Lines for a gripper enter the top of a moving pipe. The mouthpiece there guides them in and keeps them from chafing.

- Pipe: steel, 16 mm outside, 10 mm bore. Its top 20 mm is threaded M16 × 1, with a 3.4 mm undercut at the lower end.
- Just below the thread, a clamp block may sit against the mouthpiece. It is changed over the pipe's top, so the mouthpiece must come off by hand.
- Arriving from above: a 10 mm conduit with a 4 mm tube beside it. The conduit ends at the mouthpiece; a 3 mm lead from it and the tube go on down.
- A cylinder stands beside the pipe; the cable ties round it come within 16.5 mm of the pipe's axis.
- The pipe moves 300 mm at up to 1 m/s, every shot. 300 pieces a year.

Soft lines rub here at every stroke, so the piece is acetal: smooth, light and easily turned and tapped. It screws on the pipe's M16 × 1 thread, which needs no tool and can't be pulled off as a push fit might.

The socket is 20 mm deep and covers the whole threaded end. Above it an inner lip, 2 mm thick with a 9.5 mm hole, seats on the pipe's end. The hole is smaller than the pipe's 10 mm bore, so tube and lead touch plastic and not the steel edge; side by side they need 7 mm. The tube leans on the lip's own upper edge as it comes in from beside the conduit. It would chafe on a square one, so that edge is rounded to a 1 mm radius. A relief under the lip lets the tap run out.

The mouth above is 14.5 mm wide, just enough for conduit and tube together at 14 mm, and its rim is chamfered. The conduit ends at this rim, 6 mm above the lip: pushed down onto the lip, it would leave only 2 mm of the hole free for the 4 mm tube. Nothing in the piece holds it up there, so a cable tie must bind conduit and tube together right at the conduit's end, snug but without pinching the tube; its head is too big for the mouth and rests on the rim. At 24 mm outside, the sleeve passes the cylinder's ties with 4.5 mm to spare.

The model, in CadQuery:

```python
"""Hose sleeve."""

import cadquery as cq

EDGE = 0.5  # chamfer on edges and lead-in of seats
PIPE_D = 16
PIPE_TOP = 405
STOP_Z = 363
STOP_T = 22
SLEEVE_D, SLEEVE_L, SLEEVE_MOUTH = 24, 28, 14.5  # the conduit ends at the mouth's rim, where a cable tie must hold it up
SLEEVE_RELIEF_D = 16.4
SLEEVE_RELIEF_W = 4
SLEEVE_LIP_D, SLEEVE_LIP_T = 9.5, 2  # tightens on the pipe's end and keeps the leads off its edge
SLEEVE_LIP_R = 1  # on the lip's upper edge, where the tube leans


def turned(profile):
    """Revolves a half section of (diameter, z) points about Z."""
    return cq.Workplane("XZ").polyline([(d / 2, z) for d, z in profile]).close().revolve(360, (0, 0, 0), (0, 1, 0))


SLEEVE_SOCKET = PIPE_TOP - STOP_Z - STOP_T
SLEEVE_THREAD = SLEEVE_SOCKET - SLEEVE_RELIEF_W
SLEEVE_PROFILE = [(PIPE_D + 1, 0), (SLEEVE_D - 1, 0), (SLEEVE_D, EDGE), (SLEEVE_D, SLEEVE_L - 1), (SLEEVE_D - 2, SLEEVE_L), (SLEEVE_MOUTH + 2, SLEEVE_L),
                  (SLEEVE_MOUTH, SLEEVE_L - 1), (SLEEVE_MOUTH, SLEEVE_SOCKET + SLEEVE_LIP_T), (SLEEVE_LIP_D, SLEEVE_SOCKET + SLEEVE_LIP_T), (SLEEVE_LIP_D, SLEEVE_SOCKET),
                  (SLEEVE_RELIEF_D, SLEEVE_SOCKET), (SLEEVE_RELIEF_D, SLEEVE_THREAD), (PIPE_D, SLEEVE_THREAD), (PIPE_D, EDGE)]

sleeve = turned(SLEEVE_PROFILE)
sleeve = sleeve.edges(cq.selectors.RadiusNthSelector(0)).edges(">Z").fillet(SLEEVE_LIP_R)

result = sleeve
```
